- Holds antennas, positioning module and battery leads behind a quadcopter's body. 1,500 a year.
- Datum: craft centre, x right, y to the nose, z from the floor, mm.
- Held only by two posts, 5 mm across, at (±11, -104), between plates whose inner faces lie at z = 4.65 and 39.65. Posts 35 mm long set that gap.
- Positioning module 18 mm square, facing the sky.
- SMA jack: 6.35 mm stud, 9.5 mm hexagon, nut tightened to 0.5 N m. Fingers must reach the antenna's plug.
- T antenna: soft body 4.5 mm across and 36 mm long, set crosswise.
- Two 6 mm battery leads side by side, axes at z = 34.15. Pulling the plug must not strain their solder.
- In flight the plug must be tied down. Its two boots are 7.2 mm across, 11 mm apart. The rear left propeller turns about (-195, -195) with a radius of 165.

Five bought things at odd angles have to hang on two posts. A mould would need slides from several sides, so at 1,500 a year I print the mount in PA12 powder, which needs no supports in its pockets.

Two sleeves with a 5.3 mm bore slip over the posts. At 35.04 mm long the plates would clamp them, but powder printing holds only about 0.3 mm either way: they could come out 0.26 mm shorter than the posts and rattle, or 0.34 mm longer and keep the plates off the posts. So the sleeves are 33.5 mm long, and a rubber O-ring, 5 mm inside and 2 mm thick, is laid on each; the top plate squeezes it by 0.2 to 0.8 mm. Gussets carry a tray, 27 x 33.5 mm, sloping 27 degrees.

The module lies in a pocket 5 mm deep. The SMA stud stands in a closed 6.6 mm hole level with the tray's rim, where fingers reach the plug, and its hexagon sits in a pocket so that it cannot turn. Under the tray a 4.3 mm clip squeezes the T antenna's body, which snaps in through a flared 4 mm mouth.

The battery leads lie in an open saddle. A cable tie round its tongue takes the pull. A post on the left carries two troughs for the plug's boots, with a way for a second tie. Tied there, the mated plugs stay about 15 mm outside the disc.

CAD program (FreeCAD, mm):

```python
"""Tail mount. Drawn where it stands."""

import math
import FreeCAD as App
import Part
from FreeCAD import Vector

BUTTON_HEADS = {3: (5.7, 1.65, 2), 4: (7.6, 2.2, 2.5)}  # ISO 7380: head, height, key
BOTTOM_T = 3
ARM_T = 7.5
MIDDLE_T = 2.5
O_RING_GAP = 1.5  # the sleeves end so far under the top plate; a 2 mm O-ring on each takes up the printing's 0.3 mm either way
STANDOFF_D = 5
SHORT_STANDOFF = 25
LONG_STANDOFF = ARM_T + MIDDLE_T + SHORT_STANDOFF
Z_BOTTOM = BUTTON_HEADS[3][1]  # the craft stands on its screw heads
Z_ARM = Z_BOTTOM + BOTTOM_T
Z_DECK = Z_ARM + ARM_T
Z_MIDDLE = Z_DECK + MIDDLE_T
Z_TOP = Z_MIDDLE + SHORT_STANDOFF
TAIL_POST = (11, -104)
TRAY_AT, TRAY_SLOPE, TRAY_W, TRAY_L, TRAY_H, TRAY_WALL = (0, -140, 17), 27, 27, 33.5, 10, 2.5
TRAY_CORNER_R, TRAY_EDGE_R = 1.5, 0.8
SLEEVE_D, PRINT_PLAY = 9.5, 0.3
GPS_W = 18
GPS_S = 11.3
GPS_SUNK = 5
TEE_S = 13
TEE_N = -10.8
TEE_D = 4.5
TEE_BODY = 36
CLIP_D = 7.5
CLIP_MOUTH = 4
CLIP_BORE, CLIP_LAND, CLIP_FLARE = TEE_D - 0.2, 1.2, 25  # it squeezes the soft body, which a thumb pushes in through a flared mouth
LEAD_D, GUIDE_Y, GUIDE_Z, GUIDE_L, GUIDE_WALL = 6, -99.5, Z_TOP - 5.5, 4, 2  # the open saddle that the battery leads are laid in
TIE_W = 2.5
TIE_T = 1
TIE_Y = -96
TIE_SQUEEZE = 0.6
SADDLE_W, SADDLE_FLOOR = 2 * LEAD_D - TIE_SQUEEZE, GUIDE_Z - LEAD_D / 2
SMA_X = 7
SMA_S = 27
SMA_HOLE = 6.6
SMA_STUD = 10
SMA_SEAT_W = 11
SMA_FLANGE_AF, SMA_FLANGE_D, SMA_FLANGE_T = 9.5, 10.6, 2  # the broad hexagon sits in a pocket, where it cannot turn
SMA_FERRULE_D, SMA_FERRULE_L = 3.6, 6
SMA_DROP = SMA_STUD + PRINT_PLAY  # the jack comes up between the sleeves, goes sideways under its hole and rises so far into it
XT_H = 10.5
XT_PITCH = 11
BOOT_D, BOOT_L = 7.2, 7
REST_AT, REST_HEADING, REST_RISE = (-9.5, -141, 35), 7, 8  # where the plug is tied for flight, just under where it hangs
REST_LIP, REST_LIP_W, REST_WALL, REST_POST_T = 2.5, 14, 1.6, 4  # two troughs take the boots, a lip the housing
REST_TIE_W, REST_W = 3.6, XT_PITCH + BOOT_D - TIE_SQUEEZE  # a releasable tie stays threaded through the rest
TRAY = App.Placement(Vector(*TRAY_AT), App.Rotation(Vector(1, 0, 0), TRAY_SLOPE))
SMA = TRAY * App.Placement(Vector(SMA_X, SMA_S, 0), App.Rotation())
REST = App.Placement(
    Vector(*REST_AT),
    App.Rotation(Vector(0, 0, 1), REST_HEADING) * App.Rotation(Vector(1, 0, 0), 90 - REST_RISE),
)  # the plug's rear face; z aft, y up


def pair(point):
    return [(-point[0], point[1]), tuple(point)]


def placed(shape, placement):
    return shape.transformed(placement.toMatrix())


def prism(points, direction):
    return Part.Face(Part.makePolygon(points + points[:1])).extrude(direction)


def upright_edges(shape):
    return [edge for edge in shape.Edges if edge.BoundBox.ZLength > 0.1]


def sma_flange(height, play=0):
    return hexagon(SMA_FLANGE_AF + play, height).common(Part.makeCylinder((SMA_FLANGE_D + play) / 2, height))


def hexagon(flats, height):
    radius = flats / 2 / math.cos(math.radians(30))
    angles = [math.radians(30 + 60 * i) for i in range(6)]
    return prism([Vector(radius * math.cos(a), radius * math.sin(a), 0) for a in angles], Vector(0, 0, height))


def slot(length, width, z, height):
    """A slot from x = -length to x = 0, between the centres of its ends."""
    r = width / 2
    wire = Part.Wire([
        Part.LineSegment(Vector(-length, -r, z), Vector(0, -r, z)).toShape(),
        Part.Arc(Vector(0, -r, z), Vector(r, 0, z), Vector(0, r, z)).toShape(),
        Part.LineSegment(Vector(0, r, z), Vector(-length, r, z)).toShape(),
        Part.Arc(Vector(-length, r, z), Vector(-length - r, 0, z), Vector(-length, -r, z)).toShape(),
    ])
    return Part.Face(wire).extrude(Vector(0, 0, height))


pocket = GPS_W + 2 * PRINT_PLAY
step = GPS_S + pocket / 2 + 1.2
heel, brow = (TRAY.multVec(Vector(*p)) for p in ((0, TEE_S + CLIP_D, 1 - TRAY_H), (0, TRAY_L, 0)))

tray = Part.makeBox(TRAY_W, TRAY_L, TRAY_H, Vector(-TRAY_W / 2, 0, -TRAY_H))
tray = tray.makeFillet(TRAY_CORNER_R, upright_edges(tray))
tray = tray.makeFillet(TRAY_EDGE_R, [edge for edge in tray.Edges if edge.BoundBox.ZLength < 0.1])
mount = placed(tray, TRAY)

# gussets to the sleeves
profile = [(heel.y, heel.z), (TAIL_POST[1], Z_ARM + 5), (TAIL_POST[1], brow.z - 1), (brow.y, brow.z - 1)]
gusset = prism([Vector(TRAY_W / 2 - TRAY_WALL, y, z) for y, z in profile], Vector(TRAY_WALL - 0.3, 0, 0))
mount = mount.multiFuse([gusset, gusset.mirror(Vector(0, 0, 0), Vector(1, 0, 0))]).removeSplitter()

# the step that the module's lead leaves by, beside the video antenna's seat
step_left = -(TRAY_W - 2 * TRAY_WALL - 1) / 2
step_right = SMA_X - SMA_SEAT_W / 2
step_depth = TRAY_H - TRAY_WALL
mount = mount.cut(placed(Part.makeBox(step_right - step_left, TRAY_L, step_depth, Vector(step_left, step, -step_depth)), TRAY))

# saddle
saddle = Part.makeBox(2 * TAIL_POST[0], GUIDE_L, LEAD_D, Vector(-TAIL_POST[0], GUIDE_Y - GUIDE_L / 2, SADDLE_FLOOR - GUIDE_WALL))
saddle = saddle.cut(Part.makeBox(2 * LEAD_D, GUIDE_L, LEAD_D, Vector(-LEAD_D, GUIDE_Y - GUIDE_L / 2, SADDLE_FLOOR)))

# its tongue, with ears that keep the tie on
tongue = Part.makeBox(SADDLE_W, 2 * TIE_W, GUIDE_WALL, Vector(-SADDLE_W / 2, TIE_Y - TIE_W, SADDLE_FLOOR - GUIDE_WALL))
ears_w = SADDLE_W + 3 * TIE_T
ears = Part.makeBox(ears_w, GUIDE_WALL, GUIDE_WALL, Vector(-ears_w / 2, TIE_Y + TIE_W - GUIDE_WALL / 2, SADDLE_FLOOR - GUIDE_WALL))
ears = ears.makeFillet(0.6, upright_edges(ears))
saddle = saddle.multiFuse([tongue, ears]).removeSplitter()

posts = [Vector(x, y, Z_ARM) for x, y in pair(TAIL_POST)]
sleeves = [Part.makeCylinder(SLEEVE_D / 2, LONG_STANDOFF - O_RING_GAP, post) for post in posts]
mount = mount.multiFuse([saddle] + sleeves).removeSplitter()
for post in posts:
    mount = mount.cut(Part.makeCylinder((STANDOFF_D + PRINT_PLAY) / 2, LONG_STANDOFF, post))

mount = mount.cut(placed(Part.makeCylinder(SMA_HOLE / 2, TRAY_H, Vector(0, 0, -TRAY_H)), SMA))

# pocket for the jack's flange
flange_depth = SMA_DROP + SMA_FLANGE_T + PRINT_PLAY
flange = sma_flange(flange_depth, PRINT_PLAY).translated(Vector(0, 0, -TRAY_WALL - flange_depth))
mount = mount.cut(placed(flange, SMA))

# way under the seat, for stud and ferrule
for width, depth in ((SMA_HOLE, SMA_DROP), (SMA_FERRULE_D + PRINT_PLAY, SMA_DROP + SMA_FERRULE_L + PRINT_PLAY)):
    mount = mount.cut(placed(slot(SMA_X, width, -TRAY_WALL - depth, depth), SMA))

# and past the sleeve, for the flange
way_w, way_h = SMA_FLANGE_D + PRINT_PLAY, SMA_FLANGE_T + 2 * PRINT_PLAY
way = Part.makeBox(SMA_X, way_w, way_h, Vector(-SMA_X, -way_w / 2, PRINT_PLAY - TRAY_WALL - SMA_DROP - way_h))
mount = mount.cut(placed(way, SMA)).removeSplitter()

# post from the tray's left wall to the plug's rest
feet = [TRAY.multVec(Vector(0, GPS_S + side * GPS_W / 3, -TRAY_WALL)) for side in (-1, 1)]
heads = [REST.multVec(Vector(0, -XT_H / 2 - REST_WALL, z)) for z in (0.5 - BOOT_L, REST_LIP - 1)]
rest_post = prism([Vector(-TRAY_W / 2, p.y, p.z) for p in feet + heads], Vector(REST_POST_T, 0, 0))

floor = -XT_H / 2
rest = [
    Part.makeBox(REST_W, XT_H / 2 - REST_WALL, BOOT_L, Vector(-REST_W / 2, floor, -BOOT_L)),
    Part.makeBox(XT_PITCH / 2, XT_H / 2, BOOT_L, Vector(-XT_PITCH / 4, floor, -BOOT_L)),  # rib between the boots
    Part.makeBox(REST_LIP_W, REST_WALL, REST_LIP + 1, Vector(-REST_LIP_W / 2, floor - REST_WALL, -1)),
    Part.makeBox(REST_POST_T + 1, 2 * REST_WALL, BOOT_L + REST_LIP, Vector(-REST_POST_T - 0.5, floor - 2 * REST_WALL, -BOOT_L)),  # the post's head
]
mount = mount.fuse(rest_post).removeSplitter()
for block in rest:
    mount = mount.fuse(placed(block, REST)).removeSplitter()

# way for the tie
tie_t, tie_w = TIE_T + PRINT_PLAY, REST_TIE_W + PRINT_PLAY
mount = mount.cut(placed(Part.makeBox(REST_W, tie_t, tie_w, Vector(-REST_W / 2, floor - tie_t, -BOOT_L / 2 - tie_w / 2)), REST))
for x, y in pair((XT_PITCH / 2, 0)):
    mount = mount.cut(placed(Part.makeCylinder(BOOT_D / 2, BOOT_L, Vector(x, y, -BOOT_L)), REST))

mount = mount.cut(placed(Part.makeBox(pocket, pocket, GPS_SUNK, Vector(-pocket / 2, GPS_S - pocket / 2, -GPS_SUNK)), TRAY))
# way for the module's lead
mount = mount.cut(placed(Part.makeBox(3, 6, GPS_SUNK, Vector(-GPS_W / 4 - 1.5, step - 3, -GPS_SUNK)), TRAY))

# clip for the T antenna
clip_l = TRAY_W + 4
clip = Part.makeCylinder(CLIP_D / 2, clip_l, Vector(-clip_l / 2, TEE_S, TEE_N), Vector(1, 0, 0))
bore = Part.makeCylinder(CLIP_BORE / 2, TEE_BODY, Vector(-TEE_BODY / 2, TEE_S, TEE_N), Vector(1, 0, 0))
mount = mount.fuse(placed(clip, TRAY)).removeSplitter()
mount = mount.cut(placed(bore, TRAY))

flare = CLIP_MOUTH / 2 + CLIP_D / 2 * math.tan(math.radians(CLIP_FLARE))
side = [(CLIP_MOUTH / 2, 0), (CLIP_MOUTH / 2, -CLIP_LAND), (flare, -CLIP_LAND - CLIP_D / 2)]
outline = [(-s, n) for s, n in side] + side[::-1]
mouth = prism([Vector(-TEE_BODY / 2, TEE_S + s, TEE_N + n) for s, n in outline], Vector(TEE_BODY, 0, 0))
mount = mount.cut(placed(mouth, TRAY))

result = mount.removeSplitter()
Part.show(result)
```
